- When a 10 kV switch opens under its 36.4 A load, the last metal contact must part inside a closed chamber. This part is the fixed half of that contact; it also makes first on closing.
- Datum: an M12 bolt's axis, z up, y forward from the flat contact foot on which the part lies.
- Moving half: a knife 3 mm thick. Closed, it fills y = 14.5 to 62.5 and z = 57 to 75. It leaves towards the front, and contact must last until its rear edge has passed. Allow 4 mm of sideways error.
- Chamber: a 22 mm bore along y, centred at z = 67. It begins on this part's foot and is 72 mm deep.
- The chute round the chamber is 30 mm wide and held by an M6 screw at z = 27, which passes through this part.
- Hot gas and arcing at each opening.
- Make 360 a year.

The chamber rules the shape. Contact is wanted near the knife's front edge, so that almost its whole depth has to slide out before the circuit breaks. The cheeks therefore touch it at y = 58, yet they must stand inside a 22 mm bore.

They are 10 mm wide and lean in by only 5°, which puts their roots about 14.5 mm apart. With a lean of 15° the roots would be some 35 mm apart and miss the bore. The tips end at about y = 70, inside the chamber, and flare to a mouth that is 15 mm wide with the knife in.

The cheeks are springs, bent 3° further in forming than they sit. That is 3 mm at the contact, and 1.5 x 135,000 x 1.5 x 3 / 58² = 270 N/mm². Beryllium copper stays elastic there and conducts well.

With the knife out, the cheeks close on each other, by 1.5 mm each at the contact and 1.95 mm at the tips, and the mouth shrinks to 15 - 2 x 1.95 = 11.1 mm. It finds a knife (11.1 - 3) / 2 = 4 mm off, as needed. That is why the flare (FORK_FLARE) is 12 mm long: one of 9 mm leaves an empty mouth of 8.3 mm, which finds a knife only 2.7 mm off. With the knife in, the longer tips still clear the bore by 0.9 mm.

One 1.5 mm strip, cut, bent and silvered, makes fork and foot. The 30 mm wide foot is clamped by the M12 bolt and the chute's screw, so it needs no fixings of its own.

The foot does not close the chamber, though. It ends at z = 59, while the bore runs from z = 56 to 78. Above the foot a gap of 1.5 mm, this part's thickness, would let hot gas out sideways behind the chute. This foot can't fill it, since the strip beside the fork is folded up into the cheeks. So I ask the chute's designer for a step on its back that stands 1.5 mm further back from z = 60 up, with the bore running on through it, so that it meets the contact foot behind, which reaches z = 97. The fork's roots and neck lie within that bore. On the M6 screw, foot and chute can each shift by (6.6 - 6) / 2 = 0.3 mm, or 0.6 mm together. So the 1 mm between them lets the step pass this foot's edge, if the foot is set straight before its bolt is tightened; it leaves a slit of 1 x 1.5 mm on each side, in place of a gap 19 mm high.

The model, in FreeCAD:

```python
"""Arcing jaw. It lies on the main jaw's foot and reaches into the chute's chamber: it makes first and breaks last.
Here y runs backward, so the cheeks stand toward -y."""

import FreeCAD as App
import Part
from FreeCAD import Vector
from math import atan2, cos, degrees, radians, sin, tan

CHEEK_T = 1.5
CHEEK_R = 3
CHEEK_W = 30
FORK_FLARE = 12  # the empty mouth finds a knife 4 mm off
FORK_ANGLES = (15, 30)
CLEARANCE = {6: 6.6, 8: 9, 10: 11, 12: 13.5, 16: 17.5}  # screw holes, ISO 273 medium
BAR_HOLE = CLEARANCE[12]
JAW_POST_Z = 715
CHUTE_Z = 742
ARC_KNIFE_T = 3
ARC_JAW_Z = 782
ARC_JAW_W = 10
ARC_JAW_REACH = 58
ARC_JAW_LEAN = 5


def polar(r, angle, centre=(0, 0)):
    return centre[0] + r * cos(radians(angle)), centre[1] + r * sin(radians(angle))


def bearing(a, b):
    return degrees(atan2(b[1] - a[1], b[0] - a[0]))


def outline(points, radii):
    """A polygon's face in x, y, with a radius for each corner (0 leaves it sharp)."""
    points = [Vector(x, y, 0) for x, y in points]
    corners = []
    for i, (point, r) in enumerate(zip(points, radii)):
        if not r:
            corners.append((point,))
            continue
        back = (points[i - 1] - point).normalize()
        ahead = (points[(i + 1) % len(points)] - point).normalize()
        half_angle = back.getAngle(ahead) / 2
        setback = r / tan(half_angle)
        middle = (back + ahead).normalize() * (r / sin(half_angle) - r)
        corners.append((point + back * setback, point + middle, point + ahead * setback))

    edges = []
    for corner, following in zip(corners, corners[1:] + corners[:1]):
        if len(corner) == 3:
            edges.append(Part.Arc(*corner).toShape())
        edges.append(Part.LineSegment(corner[-1], following[0]).toShape())
    return Part.Face(Part.Wire(edges))


def folded(t, path, r):
    """The section of sheet t thick whose middle follows the path, bent at an inside radius r."""
    headings = [bearing(a, b) for a, b in zip(path, path[1:])]
    turns = [0, *((b - a + 180) % 360 - 180 for a, b in zip(headings, headings[1:])), 0]
    faces = [[polar(side * t / 2 / cos(radians(turn / 2)), heading + turn / 2 + 90, point)
              for point, heading, turn in zip(path, [headings[0], *headings], turns)] for side in (-1, 1)]
    radii = [[0 if turn == 0 else r if side * turn > 0 else r + t for turn in turns] for side in (-1, 1)]
    return outline(faces[0] + faces[1][::-1], radii[0] + radii[1][::-1])


def drill(shape, d, z):
    return shape.cut(Part.makeCylinder(d / 2, 3 * CHEEK_T, Vector(0, -2 * CHEEK_T, z), Vector(0, 1, 0)))


def spring_fork(z, cheek, width):
    """Two cheeks folded up from a strip that lies on y = 0; cheek is the middle line of the right one."""
    section = folded(CHEEK_T, [(-u, y) for u, y in reversed(cheek)] + cheek, CHEEK_R)
    section.translate(Vector(0, 0, z - width / 2))
    return section.extrude(Vector(0, 0, width))


def knife_fork(z, blade, reach, lean, width, neck):
    """Drawn with the blade in: each cheek touches it along a line, and the mouth is 6 mm wider than the blade on each side."""
    flare, mid = FORK_ANGLES[1], CHEEK_T / 2
    waist = polar(-(CHEEK_R + mid) / cos(radians(lean + flare) / 2), (flare - lean) / 2, (blade / 2 + CHEEK_T + CHEEK_R, -reach))
    cheeks = spring_fork(z, [(waist[0] - (waist[1] + mid) * tan(radians(lean)), -mid), waist, polar(FORK_FLARE, flare - 90, waist)], width)
    return cheeks.fuse(Part.makeBox(neck, CHEEK_T, z, Vector(-neck / 2, -CHEEK_T, 0)))


fork, half = ARC_JAW_Z - JAW_POST_Z, CHEEK_W / 2

plate = Part.makeBox(CHEEK_W, CHEEK_T, fork - ARC_JAW_W / 2 - CHEEK_R + half, Vector(-half, -CHEEK_T, -half))
plate = plate.makeFillet(3, [e for e in plate.Edges if abs(e.Length - CHEEK_T) < 1e-6])

part = plate.fuse(knife_fork(fork, ARC_KNIFE_T, ARC_JAW_REACH, ARC_JAW_LEAN, ARC_JAW_W, 2 * ARC_KNIFE_T))
part = drill(part, BAR_HOLE, 0)
part = drill(part, CLEARANCE[6], CHUTE_Z - JAW_POST_Z)

result = part.removeSplitter()
Part.show(result)
```
